On top of a welding robot's elbow ride a wire feeder, a rod that supports the torch cable and a hanger for the wire conduit. One piece must carry all three. The arm's drives have little torque to spare, so its mass counts.

Positions from the elbow's pivot, x forward, y left:

- Elbow: M8 threads at x = 40 and 168, y = ±16, under spacers.
- Feeder: M6 screws at x = −66 and 6, y = ±46. It is at welding potential; each screw has an insulating bush, Ø9.8, with a shank of 13 mm that must reach 3 mm into the spacer above.
- Cable-rod holder: 50 × 32 mm, over x 130 to 180, y −60 to −28; M6 screws at (140, −35) and (170, −35).
- Hanger holder: same size, turned 10°; M6 screws at (−64.4, 112.5) and (−34.9, 117.7).
- Loads: feeder 150 N; 100 N on the cable rod at x = 572; 30 N on the hanger, 0.33 m out.
- 400 a year.

All the mounts lie in one plane, so a flat plate does the job. It is laser-cut from 6061-T6, then drilled and tapped.

The bushes fix the thickness: a 13 mm shank that reaches 3 mm into its spacer leaves 10 mm. That also gives the holders' M6 screws 10 mm of thread in aluminium.

The main plate is 266 × 120 mm. Only the hanger lies outside it, so an ear 61 mm wide reaches out to y = 129 there, with a 10 mm radius in its inner corner.

Two windows save about 0.26 kg. Beside the front one and a holder's screw hole, 52 mm of width remains. Even if it took the cable rod's whole moment, 100 N × 0.40 m = 40 N m, the stress would be 40,000 / (52 × 10² / 6) = 46 MPa. The feeder, overhanging the rear screws by 70 mm, adds only 10.5 N m.

The feeder's holes are 10 mm for the bushes, so its screws never touch the plate.

CAD program (build123d, mm):

```python
"""Feeder plate."""

from math import cos, radians, sin, tan
from typing import NamedTuple
from build123d import *

PITCH = {3: 0.5, 4: 0.7, 5: 0.8, 6: 1, 8: 1.25, 10: 1.5, 12: 1.75, 14: 1, 16: 2, 24: 1.5, 32: 1.5, 36: 1.5}
TAP_DRILL = {3: 2.5, 4: 3.3, 5: 4.2, 6: 5, 8: 6.8, 10: 8.5, 12: 10.2, 14: 13, 16: 14, 36: 34.5}
CLEAR = {3: 3.4, 4: 4.5, 5: 5.5, 6: 6.6, 8: 9, 10: 11, 16: 18}
POINT, REAM = 140, 0.2  # carbide drills, and what they leave for the reamer
X, Y, Z = Vector(1, 0, 0), Vector(0, 1, 0), Vector(0, 0, 1)


def face(x, y, z, out, across=None):
    """A plane on a piece's surface; its z points out of the metal."""
    return Plane((x, y, z), x_dir=across or (Y if abs(out.X) > 0.9 else X), z_dir=out)


def polar(r, angle):
    return r * cos(radians(angle)), r * sin(radians(angle))


def grid(xs, ys):
    return [(x, y) for x in xs for y in ys]


def oblong(x0, x1, y0, y1, r=0):
    return [(x0, y0, r), (x1, y0, r), (x1, y1, r), (x0, y1, r)]


class Holes(NamedTuple):
    """Drilled, reamed, tapped or flat-bottomed holes that go depth into a face."""
    face: Plane
    at: list
    d: float
    depth: float
    kind: str = "drill"  # drill, ream, tap or spot (a counterbore or spot face)
    through: bool = True
    above: float = 0  # rough metal that the tool meets before the face
    passage: float = 0  # how deep the drill goes, where that isn't as usual: on from a tapped hole into a room
    point: float = POINT


class Bore(NamedTuple):
    """A round seat, milled depth into a face."""
    face: Plane
    d: float
    depth: float
    lead: float = 0
    above: float = 0


class Pocket(NamedTuple):
    """A flat floor inside an outline, milled depth into a face."""
    face: Plane
    rim: list
    depth: float
    above: float = 0


def clear(on, at, size, depth, **more):
    return Holes(on, at, CLEAR[size], depth, **more)


def tapped(on, at, size, depth, through=False, **more):
    return Holes(on, at, size, depth, "tap", through, **more)


def turned_by(plane, angle):
    """The same plane, turned about its own z."""
    return Plane(plane.origin, plane.from_local_coords((*polar(1, angle), 0)) - plane.origin, plane.z_dir)


def drill_size(h):
    return TAP_DRILL[h.d] if h.kind == "tap" else h.d - REAM if h.kind == "ream" else h.d


def drill_depth(h):
    """How deep the drill's full diameter goes: three pitches past a blind thread, and 1 past a reamer."""
    return h.passage or h.depth + (0 if h.through else 3 * PITCH[h.d] if h.kind == "tap" else 1 if h.kind == "ream" else 0)


def corners(points):
    """Each corner (x, y, radius) of a closed outline as the start, middle and end of its fillet."""
    out = []
    for a, b, c in zip([points[-1], *points], points, [*points[1:], points[0]]):
        p, r = Vector(*b[:2]), b[2] if len(b) > 2 else 0
        u, v = (Vector(*a[:2]) - p).normalized(), (Vector(*c[:2]) - p).normalized()
        half = radians(u.get_angle(v)) / 2
        out.append((p + u * (r / tan(half)), p + (u + v).normalized() * (r / sin(half) - r), p + v * (r / tan(half)), r) if r else (p, p, p, 0))
    return out


def outline(points):
    """A flat face inside corners (x, y) or (x, y, radius)."""
    turns, edges = corners(points), []
    for (start, middle, end, r), following in zip(turns, [*turns[1:], turns[0]]):
        if r:
            edges.append(Edge.make_three_point_arc(start, middle, end))
        if (following[0] - end).length > 1e-6:
            edges.append(Edge.make_line(end, following[0]))
    made = Face(Wire(edges))
    return made if made.normal_at().Z > 0 else -made


def inset(points, by):
    """A convex outline, drawn anticlockwise, moved inward."""
    out = []
    for a, b, c in zip([points[-1], *points], points, [*points[1:], points[0]]):
        p = Vector(*b[:2])
        u, v = (Vector(*a[:2]) - p).normalized(), (Vector(*c[:2]) - p).normalized()
        q = p + (u + v).normalized() * (by / sin(radians(u.get_angle(v)) / 2))
        out.append((q.X, q.Y, max((b[2] if len(b) > 2 else 0) - by, 0)))
    return out


def spun(profile, on=Plane.XY):
    """A profile (radius, height) turned about a plane's z."""
    return on * Solid.revolve(Plane.XZ * outline(profile), 360, Axis.Z)


def slab(points, z0, z1, on=Plane.XY, mode=Mode.ADD, taper=0):
    """An outline extruded along a plane's z; with taper it narrows toward z1."""
    if taper:
        loft([on.offset(z0) * outline(points), on.offset(z1) * outline(inset(points, abs(z1 - z0) * tan(radians(taper))))], ruled=True, mode=mode)
    else:
        extrude(on.offset(z0) * outline(points), z1 - z0, dir=on.z_dir, mode=mode)


def cutters(f):
    """The metal that a machined feature takes away."""
    if isinstance(f, Pocket):
        return [Solid.extrude(f.face.offset(-f.depth) * outline(f.rim), f.face.z_dir * (f.depth + f.above))]
    r = f.d / 2
    if isinstance(f, Bore):
        mouth = [(r, -f.lead), (r + f.lead, 0)] if f.lead else [(r, f.above)]
        return [spun([(0, -f.depth), (r, -f.depth), *mouth, (0, mouth[-1][1])], f.face)]
    core, deep = drill_size(f) / 2, drill_depth(f)
    tip = [(0, -deep)] if f.through or f.kind == "spot" else [(0, -deep - core / tan(radians(f.point / 2)))]
    pilot = [(core, -deep), (core, -f.depth)] if deep > f.depth else []
    one = spun([*tip, *pilot, (r, -f.depth), (r, f.above), (0, f.above)])
    return [f.face.location * Pos(*p) * one for p in f.at]


def machine(*features):
    """Cuts bores, pockets and holes from the piece being built."""
    tools = [tool for f in features for tool in cutters(f)]
    add(tools[0].fuse(*tools[1:]) if tools[1:] else tools, mode=Mode.SUBTRACT, clean=False)


PLATE_SCREWS = grid((40, 168), (-16, 16))


def end_face(z):
    return face(0, 0, z, Z)


BOTTOM = face(0, 0, 0, -Z)
BLOCK_SCREWS = grid((10, 40), (13,))


def sheet(rim, thick, holes=(), windows=()):
    """A flat blank with round holes (x, y, d) and shaped windows."""
    slab(rim, 0, thick)
    for window in windows:
        slab(window, 0, thick, mode=Mode.SUBTRACT)
    if holes:
        add([Solid.make_cylinder(d / 2, thick, Plane((x, y, 0))) for x, y, d in holes], mode=Mode.SUBTRACT)


SHELF_BACK, EAR_FRONT, EAR_SIDE, SHELF_SIDE = -80, -19, 129, 60  # an ear on the left carries the hanger rod's holder, its screws clear of the feeder's motor
SHELF = [*oblong(SHELF_BACK, 186, -SHELF_SIDE, SHELF_SIDE, 6)[:3], (EAR_FRONT, SHELF_SIDE, 10), (EAR_FRONT, EAR_SIDE, 6), (SHELF_BACK, EAR_SIDE, 6)]
SHELF_T = 10
BUSH_D = 10
ROD_AT = (130, -48)
HANGER_SEAT = turned_by(face(-72, 98, 0, Z), 10)  # turned out to the left, as far as lets the strap pass the spool's bracket
FEEDER_SCREWS = grid((-66, 6), (-46, 46))
SHELF_WINDOWS = [oblong(-52, 22, -26, 26, 10), oblong(56, 152, -20, 42, 10)]
SHELF_HOLES = [clear(end_face(SHELF_T), PLATE_SCREWS, 8, SHELF_T), Holes(BOTTOM, FEEDER_SCREWS, BUSH_D, SHELF_T),
               tapped(end_face(SHELF_T), [(ROD_AT[0] + u, ROD_AT[1] + v) for u, v in BLOCK_SCREWS], 6, SHELF_T, True), tapped(HANGER_SEAT.offset(SHELF_T), BLOCK_SCREWS, 6, SHELF_T, True)]

with BuildPart() as p:
    sheet(SHELF, SHELF_T, windows=SHELF_WINDOWS)
    machine(*SHELF_HOLES)

result = p.part
```
